On the outside of a mitre saw's blade case, this piece spans a 68 mm opening and carries the pivot of the swinging blade guard. Measured from the blade's axis (x forward, y up), the opening's centre is at (−4, 12), the case offers an M6 bolt at (−45, 6) and a 5 mm peg, 3 mm high, at (20, 46), and the guard turns on a shoulder screw whose M6 thread goes in at (−13, 22) with a thin nut behind; the guard's spring needs a 3 mm post 14.5 mm from that pivot, 150° anticlockwise from forward. The guard's crank, a boss 9.4 mm thick and 14.8 mm from the pivot, reaches past the plate into the opening; as the head drops, it swings from 114° clockwise of forward, by way of the underside, to 19° anticlockwise. A key must reach the blade's bolt, so 15 mm round the blade's axis stays free, and a 10 N knock on the guard's rim bends the pivot sideways with 1.4 N m; 20,000 a year.

I join bolt, pivot and peg with one flat plate, 3 mm thick, blanked from mild steel sheet and painted. It bends round the blade's axis and stays about 17 mm away from it, so the bolt can be reached without taking the plate off. The step in this inner edge also clears the guard's crank, by about 0.8 mm at either end of its swing.

A 5.2 mm hole fits over the peg and places the plate. The bolt sits in an open slot 6.6 mm wide, whose sides stop the plate from turning about the peg while the slot's length takes up errors in height.

Only the bolt clamps the plate, so the knock has to pass through the strip beside the slot. It is 16.7 mm wide: 1,400 / (16.7 × 3² / 6) = 56 MPa, well below this steel's yield of at least 140 MPa.

The M6 thread and the reamed hole for the spring's post are drilled in one jig after blanking, because their distance decides how the spring sits.

The part in OpenSCAD (millimetres):

```openscad
// Centre plate.

$fn = 96;

GUARD_PIVOT = [-13, 22];
PLATE_BOLT = [-45, 6];
PLATE_PEG = [20, 46];
PLATE_T = 3;

function polar(r, angle, centre = [0, 0]) = centre + r * [cos(angle), sin(angle)];

SPRING_POST = [14.5, 150];
PLATE_SLOT = 3.3;
// Each corner: x, y, radius
CENTRE_PLATE = [
    [-43, -36, 3],
    [-25, -20, 3],
    [-25, 14, 3],
    [-4.5, 14, 7.5],
    [-4.5, 33.5, 3],
    [30, 33.5, 3],
    [30, 54, 3],
    [-22, 54, 12],
    [PLATE_BOLT[0] + PLATE_SLOT, PLATE_BOLT[1] + 20, 15],
    [PLATE_BOLT[0] + PLATE_SLOT, PLATE_BOLT[1] - PLATE_SLOT, 3.1],
    [PLATE_BOLT[0] - PLATE_SLOT, PLATE_BOLT[1] - PLATE_SLOT, 3.1],
    [PLATE_BOLT[0] - PLATE_SLOT, PLATE_BOLT[1] + 8, 1.5],
    [-57, 8, 6],
    [-63, -14, 3],
];

// Threads are drawn at their major diameter
CENTRE_HOLES = [
    [PLATE_PEG, 5.2],                                         // eye
    [GUARD_PIVOT, 6],                                         // pivot
    [polar(SPRING_POST[0], SPRING_POST[1], GUARD_PIVOT), 2.98], // post
];

function xy(corner) = [corner[0], corner[1]];
function unit(v) = v / norm(v);

// Arc of radius r that rounds corner p, on the way from a to b
function corner_arc(a, p, b, r) =
    let (
        u = unit(a - p),
        v = unit(b - p),
        half = acos(u * v) / 2,
        centre = p + unit(u + v) * r / sin(half),
        from = p + u * r / tan(half) - centre,
        start = atan2(from[1], from[0]),
        sweep = sign(cross(p - a, b - p)) * (180 - 2 * half),
        steps = ceil($fn * abs(sweep) / 360)
    )
    [for (i = [0 : steps]) polar(r, start + sweep * i / steps, centre)];

module rounded_polygon(corners) {
    n = len(corners);
    polygon([
        for (i = [0 : n - 1])
            each corner_arc(
                xy(corners[(i + n - 1) % n]),
                xy(corners[i]),
                xy(corners[(i + 1) % n]),
                corners[i][2]
            )
    ]);
}

module centre_plate() {
    linear_extrude(height = PLATE_T)
        difference() {
            rounded_polygon(CENTRE_PLATE);
            for (hole = CENTRE_HOLES)
                translate(hole[0])
                    circle(d = hole[1]);
        }
}

centre_plate();
```
